The visible front of a wide file drawer, with a pull that can be gripped anywhere along it. Depths are from the front face, heights from the part's lower edge.

- The opening between the cabinet's posts is 864 mm wide. Fronts repeat every 307 mm. Gaps all round are 3 mm.
- The face is flush with the posts; nothing may project.
- Behind it, an inner steel panel 820 mm wide is joined to the part. The panel's front face is 28 mm deep and runs from 1 to 302 mm high. A flange at its lower edge, 1 mm up, runs back to 42.8 mm.
- Pull: 200 N forward on the pull, by one hand about 100 mm wide.
- Fingers need at least 20 mm of depth and must not meet a cut edge behind the pull.
- Painted, used indoors.
- 60,000 a year.

A separate handle would project or need its own fixings, so the pull is folded into the sheet. It is 1 mm DC01, blanked, then folded from the lip inward. The gaps make it 858 x 304 mm.

From the top, a 16 mm lip hangs in front of a groove. Its lower edge is hemmed, so the fingers meet a round fold there. A plain hem's cut edge would face up into the groove 7 mm above that fold, where fingertips hooked behind the lip press on it. So the last 5 mm of the edge is first folded back flat, and lies shut inside the hem's 1 mm gap; the hem ends in a fold at the top too, and is still 3 mm thick. The groove has 24 mm of depth behind the hem, and its rear wall lies against the inner panel. From there a 36 degree slope runs out to the face, 45 mm below the top. It leaves a mouth 29 mm high for the hand and for the folding punch.

With 200 N at mid-lip, 8 mm below the top, a 100 mm length of lip sees 1600 N mm over 16.7 mm³ = 96 MPa.

The lower flange reaches back to 42.8 mm under the panel's flange, for spot welds. Side flanges 28 mm deep stiffen the face below the pull.

The model, in OpenSCAD:

```openscad
// Drawer front.

$fn = 96;

PANEL_T = 0.8;
DECK_T = 1;
RELIEF = 2.5;  // thicknesses by which a flange stops short of a corner
HEM = 7;
HEM_FOLD = 5;  // the hem's own edge, folded flat and shut in its gap, away from the fingers
WIDTH = 902;
HEIGHT = 1000;
FLOOR_GAP = 4;
POST = 19;
TOP_RAIL = 28;
BASE_RAIL = 44;
SPOT_FLANGE = 14;
OPENING_X = WIDTH / 2 - POST;
DECK_Z = FLOOR_GAP + BASE_RAIL;
GAP = 3;
FRONT_T = 28;
LIP = 16;
PULL_H = 45;
PULL_SLOPE = 36;
PITCH = (HEIGHT - TOP_RAIL - DECK_Z - GAP) / 3;
FRONT_X = OPENING_X - GAP;
FRONT_H = PITCH - GAP;
BODY_Y = FRONT_T + PANEL_T;

function arc(centre, r, from, to) =
    let (steps = ceil($fn * abs(to - from) / 360))
    [for (i = [0:steps])
        let (a = from + (to - from) * i / steps)
        centre + r * [cos(a), sin(a)]];

// Normal to the left of the line from a to b.
function left_of(a, b) = [a.y - b.y, b.x - a.x] / norm(b - a);

// Arc of a bend at corner p, between normals m and n, at a depth into the sheet:
// radius t inside, 2 * t outside.
function bend(t, p, m, n, depth) =
    let (
        turn = atan2(cross(m, n), m * n),
        r = turn > 0 ? 2 * t : -t,
        start = atan2(m.y, m.x)
    )
    arc(p + (m + n) * r / (1 + m * n), depth - r, start, start + turn);

// Section of a sheet that lies to the left of the line through the points.
module folded(t, points) {
    last = len(points) - 1;
    left = [for (i = [0:last - 1]) left_of(points[i], points[i + 1])];
    face = [
        points[0],
        for (i = [1:last - 1]) each bend(t, points[i], left[i - 1], left[i], 0),
        points[last]
    ];
    back = [
        points[0] + t * left[0],
        for (i = [1:last - 1]) each bend(t, points[i], left[i - 1], left[i], t),
        points[last] + t * left[last - 1]
    ];
    polygon([each face, for (i = [len(back) - 1:-1:0]) back[i]]);
}

// Section of a double hem: its fold at the origin, its two legs toward -y, its edge shut between them.
module hem(t) {
    polygon([
        [1.5 * t, -HEM],
        each arc([0, -1.5 * t], 1.5 * t, 0, 180),
        each arc([-0.55 * t, 0.95 * t - HEM], 0.95 * t, 180, 360),  // drawn just clear of the other leg, which it touches
        [0.4 * t, HEM_FOLD - HEM],
        [-0.5 * t, HEM_FOLD - HEM],
        each arc([0, -1.5 * t], 0.5 * t, 180, 0),
        [0.5 * t, -HEM]
    ]);
}

t = DECK_T;
knee = FRONT_H - PULL_H;
edge = FRONT_X - RELIEF * DECK_T;
groove = FRONT_T - t;

// lip, groove, slope, face and bottom flange
module profile() {
    folded(t, [
        [t, FRONT_H - LIP + 2 * t],
        [t, FRONT_H - t],
        [groove, FRONT_H - t],
        [groove, knee + groove * tan(PULL_SLOPE)],
        [0, knee],
        [0, 0],
        [BODY_Y + SPOT_FLANGE, 0]
    ]);
    translate([1.5 * t, FRONT_H - LIP])
        rotate(180)
            hem(t);
}

module sides() {
    folded(t, [[-FRONT_X, FRONT_T], [-FRONT_X, 0], [FRONT_X, 0], [FRONT_X, FRONT_T]]);
}

union() {
    difference() {
        translate([-FRONT_X, 0, 0])
            rotate([90, 0, 90])
                linear_extrude(2 * FRONT_X)
                    profile();

        // room for the side flanges, with a relief under the slope
        for (x = [-FRONT_X, FRONT_X])
            translate([x, 0, -1.25 * t])
                linear_extrude(knee)
                    square([2 * (FRONT_X - edge), 4 * FRONT_T], center = true);
    }

    translate([0, 0, RELIEF * t])
        linear_extrude(knee - 2 * RELIEF * t)
            sides();
}
```
